- A drag chain brings cables and hoses to a router's moving gantry. This part is the track that it lies in, inside the machine bed.
- Datum: the chain's fixed end, on the chain's centreline. The chain runs forward from there.
- Chain: 50 mm wide, 30 mm high. Two M4 screws, 28 mm apart, hold its fixed end 23.5 mm forward of the datum. The space below is closed once the track is in.
- At the end of travel the chain lies flat for 509 mm; its bend reaches to 599 mm.
- Support: two ribs of the bed, at 65 and 455 mm forward, with level seats 84 mm wide.
- Load: about 12 N of chain and cables, always moving.
- Drips of coolant. One a machine, 300 a year.

The chain must be carried between two ribs 390 mm apart and kept from wandering. A folded channel does both, so I use 2 mm DC01, laser-cut with two bends, and painted, as bare it would rust under the drips of coolant.

It is 600 mm long and reaches 585 mm forward of the fixed end, so every link that lies flat has floor under it. Only the outermost part of the bend hangs past it, in the air.

The sides turn up 22 mm. They keep the chain from leaving the track, with 15 mm of room on each side, and stiffen the span. The channel is 84 mm wide for the sake of its own screws: they sit 31 mm off centre, where a 7.6 mm head clears the 50 mm chain by 2 mm as long as it runs true. At the front rib it can drift further than that, and a link then comes down on a head and lies 2 mm high; it is laid there, not dragged, so it does not catch.

The underside cannot be reached later, so the chain's two M4 threads are clinch nuts, pressed in before the channel goes into the bed.

The part in CadQuery (millimetres):

```python
"""Chain trough."""

import cadquery as cq


def pair(half, middle=0):
    return (middle - half, middle + half)


CLEAR = {3: 3.4, 4: 4.5, 5: 5.5, 6: 6.6, 8: 9, 10: 11}
CLINCH_HOLE = {3: 4.2, 4: 5.4}
EDGE_BREAK = 0.3
HEAVY_SHEET = 2
RIB_Y = (-460, -70, 300, 515)
CHAIN_PITCH = 47
Y_CHAIN_START = -5
TROUGH_W, TROUGH_Y, CHAIN_SCREWS = 84, (-590, 10), pair(14)
TROUGH_H = 22
BEND = 2 * HEAVY_SHEET  # outer radius

TROUGH_SCREWS = [(x, y) for x in pair(TROUGH_W / 2 - 11) for y in RIB_Y[:2]]
TROUGH_NUTS = [(x, Y_CHAIN_START - CHAIN_PITCH / 2) for x in CHAIN_SCREWS]


def make_chain_trough(edge=EDGE_BREAK):
    """Forward is -y, and the chain's fixed end is at y = -5. The underside is at z = 0."""
    outer = TROUGH_W / 2
    inner = outer - HEAVY_SHEET
    flat = outer - BEND
    trough = (
        cq.Workplane("XZ", origin=(0, TROUGH_Y[1], 0))
        .moveTo(-outer, TROUGH_H)
        .lineTo(-outer, BEND)
        .tangentArcPoint((-flat, 0), relative=False)
        .lineTo(flat, 0)
        .tangentArcPoint((outer, BEND), relative=False)
        .lineTo(outer, TROUGH_H)
        .lineTo(inner, TROUGH_H)
        .lineTo(inner, BEND)
        .tangentArcPoint((flat, HEAVY_SHEET), relative=False)
        .lineTo(-flat, HEAVY_SHEET)
        .tangentArcPoint((-inner, BEND), relative=False)
        .lineTo(-inner, TROUGH_H)
        .close()
        .extrude(TROUGH_Y[1] - TROUGH_Y[0])
    )
    # the cut edges on both sides of the sheet
    trough = trough.faces("<Y or >Y or >Z").edges("not(|X and >Z)").chamfer(edge)
    return (
        trough.copyWorkplane(cq.Workplane("XY", origin=(0, 0, HEAVY_SHEET)))
        .pushPoints(TROUGH_SCREWS)
        .hole(CLEAR[4])
        .pushPoints(TROUGH_NUTS)
        .hole(CLINCH_HOLE[4])
    )


result = make_chain_trough()
```
